- Carries a track roller in the forked nose of a jaw, and brings grease to it.
- Depths are from the jaw's outer face.
- Outer cheek: 0 to 8, bored 38. Inner cheek: 37.5 to 48.5, threaded M30 × 1.5. Beyond 48.5 another part slides past.
- The roller's inner ring has a bore of 30 and a width of 29. It must be clamped against the inner cheek, so that only the outer ring turns. Its grease hole is at mid-width, 23 deep.
- An M6 grease nipple, 10.5 high, must be reached from outside without standing proud.
- Load: 10 kN across the roller's middle, at up to 1,000 rpm.
- Coolant and chips on all sides.
- 75 a year.

One headed screw can be axle, clamp and grease line. The head is 37.96 in diameter and 8.5 thick, and slides in the 8 mm outer cheek. Its inner end therefore passes the cheek by 0.5 mm, meets the inner ring and clamps it without squeezing the fork.

The seat is ground to 29.98. The thread is 9.5 long, behind a 3 mm relief, and the pin ends at 48, clear of the sliding part.

Supported 4 and 43 deep, the pin sees 97 N m under 10 kN. At the grease groove, 29 in diameter, that is 41 MPa, which is low for heat-treated 42CrMo4.

A hexagon socket, 17 across flats, drives the pin, and the nipple sits at the foot of a 12 mm well inside it. Grease passes down a 5 mm bore and through a 2.5 mm cross hole into a groove 3 wide, which meets the ring's hole at any angle.

CAD program (OpenSCAD, mm):

```openscad
// Roller pin. It screws into the inner cheek with thread lock; its head slides in the outer one, and clamps the roller's inner ring.

$fn = 96;

JAW_H = 80;
FORK_AT = 42.5;
SLOT_H = 31.5;
ROLLER_BORE = 30;
ROLLER_W = 29;
ROLLER_PIN_D = ROLLER_BORE - 0.02;
ROLLER_PIN_L = JAW_H - SLOT_H - 0.5;
PIN_HEAD = [38, JAW_H - FORK_AT - ROLLER_W];
PIN_THREAD = 9.5;  // M30 x 1.5
PIN_KEY = [17, 10];  // hexagon socket
PIN_WELL = [17.5, 12];  // with the nipple on its floor
GREASE_D = 2.5;
GREASE_W = 3;
GREASE_GROOVE = 29;
GREASE_AT = PIN_HEAD[1] + ROLLER_W / 2;  // meets the hole in the roller's inner ring
NIPPLE_D = 6;
RELIEF_DEEP = 1.2;  // of the fine threads
RELIEF_L = 3;
SLIP = 0.04;  // play of slip and running fits, off the shaft
EDGE = 1;  // broken edges
NIPPLE_PITCH = 1;
NIPPLE_TAPPED = 8;  // depth of thread
eps = 0.01;

module blank() {
    head_r = (PIN_HEAD[0] - SLIP) / 2;
    pin_r = ROLLER_PIN_D / 2;
    groove_r = GREASE_GROOVE / 2;
    relief_r = ROLLER_BORE / 2 - RELIEF_DEEP;
    thread_r = ROLLER_BORE / 2;
    thread_top = PIN_THREAD - ROLLER_PIN_L;

    rotate_extrude()
        polygon([
            [0, -ROLLER_PIN_L],
            [thread_r - EDGE, -ROLLER_PIN_L],
            [thread_r, EDGE - ROLLER_PIN_L],
            [thread_r, thread_top],
            [relief_r, thread_top],
            [relief_r, thread_top + RELIEF_L],
            [pin_r, thread_top + RELIEF_L],
            [pin_r, -GREASE_AT - GREASE_W / 2],
            [groove_r, -GREASE_AT - GREASE_W / 2],
            [groove_r, -GREASE_AT + GREASE_W / 2],
            [pin_r, -GREASE_AT + GREASE_W / 2],
            [pin_r, -PIN_HEAD[1]],
            [head_r, -PIN_HEAD[1]],
            [head_r, -EDGE],
            [head_r - EDGE, 0],
            [0, 0]
        ]);
}

// round hole down from the top of the head
module bore(d, depth) {
    translate([0, 0, -depth])
        cylinder(d = d, h = depth + eps);
}

difference() {
    blank();

    // grease hole, from the axis out to the groove
    translate([0, 0, -GREASE_AT])
        rotate([-90, 0, 0])
            cylinder(d = GREASE_D, h = ROLLER_BORE);

    // hexagon socket
    translate([0, 0, -PIN_KEY[1]])
        cylinder(r = PIN_KEY[0] / 2 / cos(30), h = PIN_KEY[1] + eps, $fn = 6);

    // well, nipple thread and grease duct
    bore(PIN_WELL[0], PIN_WELL[1]);
    bore(NIPPLE_D, PIN_WELL[1] + NIPPLE_TAPPED);
    bore(NIPPLE_D - NIPPLE_PITCH, GREASE_AT + GREASE_W);
}
```
